In the waist of a robot arm, seven cables and an air hose in a 30 mm bundle pass up through a gearbox full of oil, and this part keeps the two apart. Heights are from the shelf it stands on: a round recess of 121 mm around a 94 mm hole, with a 5 mm dowel standing 6 mm high at 54 mm radius. A fixed gearbox carrier covers the recess from 8 mm up, with a 100.2 mm bore that runs to 44 mm. Above that a gear with a 108 mm bore spins round it up to 203 mm. A 100 × 120 × 12 lip seal at 216 to 228 mm swings 165° each way at up to 145°/s. The bundle twists and must not chafe. A push-in polyurethane grommet for an 89 mm bore lines the top mouth, and its 100 mm rim rests on the end face. We need 1,000 a year.

The seal and the carrier's bore both ask for a 100 mm outside, which clears the spinning gear by 4 mm all round. I turn it from thick-walled tube in S235. The seal's lip moves at only 2.5 rad/s × 50 mm = 0.13 m/s, so the track needs no hardening.

A flange of 120 × 7.7 mm lies in the recess. The carrier above traps it with 0.3 mm of play, so it needs no screws, and a 5.5 mm hole over the dowel stops it turning. An O-ring groove 4 mm wide and 2.3 mm deep, from 24 to 28 mm up, seals inside the carrier's bore.

The bore is 88.9 mm, which grips the grommet, gives the bundle room to twist and still leaves 3.25 mm of wall under the groove. Both mouths widen over 5 mm, so no sharp edge meets the cables. The tube is 230 mm long, 2 mm past the seal, and that end is tapered for the lip to slide on. A lip for a 100 mm shaft wants a start of about 95 mm; on a plain chamfer from 98 mm it can fold and let oil through to the cables. So the taper runs from 95 to 100 mm over 6 mm, at 23° to the axis. It ends at 224 mm, and the lip runs below it, at about 220 mm. The lower mouth opens to 93.9 mm, but the top one to only 91 mm, which keeps 2 mm of end face under the grommet's rim, where 93.9 mm would leave 0.55 mm.

The part in OpenSCAD (millimetres):

```openscad
// Cable tube.

$fn = 240;

eps = 0.01;

CABLE_TUBE_D = 100;
CABLE_TUBE_BORE = 88.9;
CABLE_TUBE_L = 230;
CABLE_TUBE_FLANGE = [120, 7.7];  // diameter, thickness
TUBE_DOWEL_CLEAR = 5.5;
TUBE_DOWEL_R = 54;
TUBE_O_RING = 95;
TUBE_LEAD = [95, 6];  // the taper that the seal's lip slides up: its start and length
TUBE_MOUTH = 91;  // at the top, where the grommet's rim needs an end face

// Corners as [diameter, z]
CABLE_TUBE = [
    [CABLE_TUBE_FLANGE[0], 0],
    CABLE_TUBE_FLANGE,
    [CABLE_TUBE_D, CABLE_TUBE_FLANGE[1]],
    [CABLE_TUBE_D, CABLE_TUBE_L - TUBE_LEAD[1]],
    [TUBE_LEAD[0], CABLE_TUBE_L]
];
CABLE_WAY = [
    [TUBE_MOUTH, CABLE_TUBE_L],
    [CABLE_TUBE_BORE, CABLE_TUBE_L - 5],
    [CABLE_TUBE_BORE, 5],
    [CABLE_TUBE_BORE + 5, 0]
];
TUBE_GROOVE = [TUBE_O_RING + 0.4, 24, 28];  // diameter, low, high

// A solid of revolution about z, from corners [diameter, z]
module turned(profile) {
    rotate_extrude()
        polygon([for (p = profile) [p[0] / 2, p[1]]]);
}

module ring(bore, d, low, high) {
    turned([[bore, low], [d, low], [d, high], [bore, high]]);
}

difference() {
    turned(concat(CABLE_TUBE, CABLE_WAY));

    // dowel
    translate([TUBE_DOWEL_R, 0, -eps])
        cylinder(d = TUBE_DOWEL_CLEAR, h = CABLE_TUBE_FLANGE[1] + 2 * eps);

    // O-ring groove
    ring(TUBE_GROOVE[0], CABLE_TUBE_D + 2, TUBE_GROOVE[1], TUBE_GROOVE[2]);
}
```
